- A shallow rest under a ring-finger stump; through it the stump pushes a prosthetic finger closed.
- Datum: the stump's axis, with x toward its end and x 0 at the middle of a steel ring.
- Above the cup: a foam liner whose underside has a 12 mm radius about the axis.
- Ring: 4.5 mm wide, 0.8 mm thick, inside radius 13 mm under the stump and 21 mm wide inside. It is to be bonded to the cup.
- The stump ends near x 6.5.
- Cup and ring swing about a cross axis 13.6 mm above the stump's axis. Other parts begin 29.6 mm from that axis.
- Load: 90 N downward for moments, 30 N for longer grips.
- Sweat and washing. Shape follows each wearer's cast; 150 a year.

Each cup follows a different cast, which settles the process: PA12, powder printed, with no tooling to change between wearers.

The bed is one unbroken surface of 12 mm radius, so the stump never feels the ring's edge. It is 18.5 mm long, from x -12 to 6.5, and wraps 45° up one side and 32° up the other. That gives about 275 mm² of bed, or roughly 0.1 MPa at 30 N. The front narrows to a rounded tongue.

The ring passes under the bed in a pocket that is open at the front, so it slides in along the stump. The pocket is 1 mm high for a 0.8 mm ring, which leaves 0.1 mm for adhesive on each face. A skin of 0.8 mm closes it below. The 90 N goes from the bed straight down onto the ring, and the adhesive only keeps the two together.

The bed is 0.9 mm thick, and the cup's lowest point lies 14.7 mm from the stump's axis. Its rear corner swings at about 29.3 mm, just inside the limit.

CAD program (build123d, mm):

```python
"""Ring cup."""

import math
from build123d import *

RING_WIDE = 4.5
RING_WALL = 0.8
BED_R = 12
BED_THICK = 0.9
CUP_SKIN = 0.8
CUP_RIM = 0.9
GLUE = 0.1
SEAT_R = BED_R + BED_THICK + GLUE
CUPS = {"Ring": (-12, 6.5, -12, 7.5), "Middle": (-12, 8, -10, 10)}  # rear, tip, far side and near side
CUP_SHOULDER, CUP_TONGUE = 3.5, 7
SIDE = {"Ring": 1, "Middle": -1}  # mirrors the middle finger's cup, so that on both the near side faces away from the other finger


class Wrap(tuple):
    """(x, y, r): a circle that an outline wraps round; a negative r makes it a hollow."""


def outline(plane, *nodes):
    """A face bounded counterclockwise by corners (x, y), rounded corners (x, y, r) and wrapped circles."""
    centres = [Vector(n[0], n[1]) for n in nodes]
    radii = [n[2] if isinstance(n, Wrap) else 0 for n in nodes]
    ways = []
    for k in range(len(nodes)):
        run = centres[k] - centres[k - 1]
        ways.append(run.normalized().rotate(Axis.Z, -math.degrees(math.asin((radii[k] - radii[k - 1]) / run.length))))
    turns = []
    for node, centre, r, come, go in zip(nodes, centres, radii, ways, ways[1:] + ways[:1]):
        if r:
            turns.append((centre + come.rotate(Axis.Z, -90) * r, centre + go.rotate(Axis.Z, -90) * r, come))
        else:
            lead = (node[2] if len(node) > 2 else 0) * math.tan(math.radians(come.get_angle(go)) / 2)
            turns.append((centre - come * lead, centre + go * lead, come))
    with BuildSketch(plane) as face:
        with BuildLine():
            for before, (start, end, way) in zip(turns[-1:] + turns, turns):
                if (start - before[1]).length > 1e-4:
                    Line(before[1], start)
                if (end - start).length > 1e-4:
                    TangentArc(start, end, tangent=way)
        make_face()
    return face.sketch


def radial(plan, r, levels):
    """A wedge through a plan that lies r from the x axis. Its walls point at the axis, as the cut edges of a rolled sheet do."""
    return loft([scale(plan, (1, abs(z) / r, 1), about=(0, 0, 0), mode=Mode.PRIVATE).moved(Pos(0, 0, z)) for z in levels], ruled=True, mode=Mode.PRIVATE)


def cup_plan(finger):
    """A spade, as it lies on the plane that touches the cup's bed."""
    rear, tip, far, near = CUPS[finger]
    middle = (far + near) / 4
    nodes = [(rear, far, 4), (CUP_SHOULDER, far, 5), (tip, middle - CUP_TONGUE / 2, 2), (tip, middle + CUP_TONGUE / 2, 2), (CUP_SHOULDER, near, 5), (rear, near, 4)]
    return outline(Plane.XY, *[(x, SIDE[finger] * y, r) for x, y, r in nodes][::SIDE[finger]])


def trough(finger, *section):
    """A shell under the stump from its section, as (x, radius). Its edges stand square to it."""
    with BuildPart() as shell:
        revolve(outline(Plane.XY, *section), Axis.X, -180)
        add(radial(cup_plan(finger), BED_R, (-BED_R / 2, -2 * BED_R)), mode=Mode.INTERSECT)
    return shell.part


finger = "Ring"

(rear, tip, _, _), half = CUPS[finger], RING_WIDE / 2
under, over = BED_R + BED_THICK, SEAT_R + RING_WALL + GLUE

result = trough(finger, (rear - 1, BED_R), (tip + 1, BED_R), (tip + 1, under), (-half, under), (-half, over), (half, over), (half, over + CUP_SKIN, 0.5),
              (-half - 2, over + CUP_SKIN, 15), (rear - 1, BED_R + CUP_RIM))
```
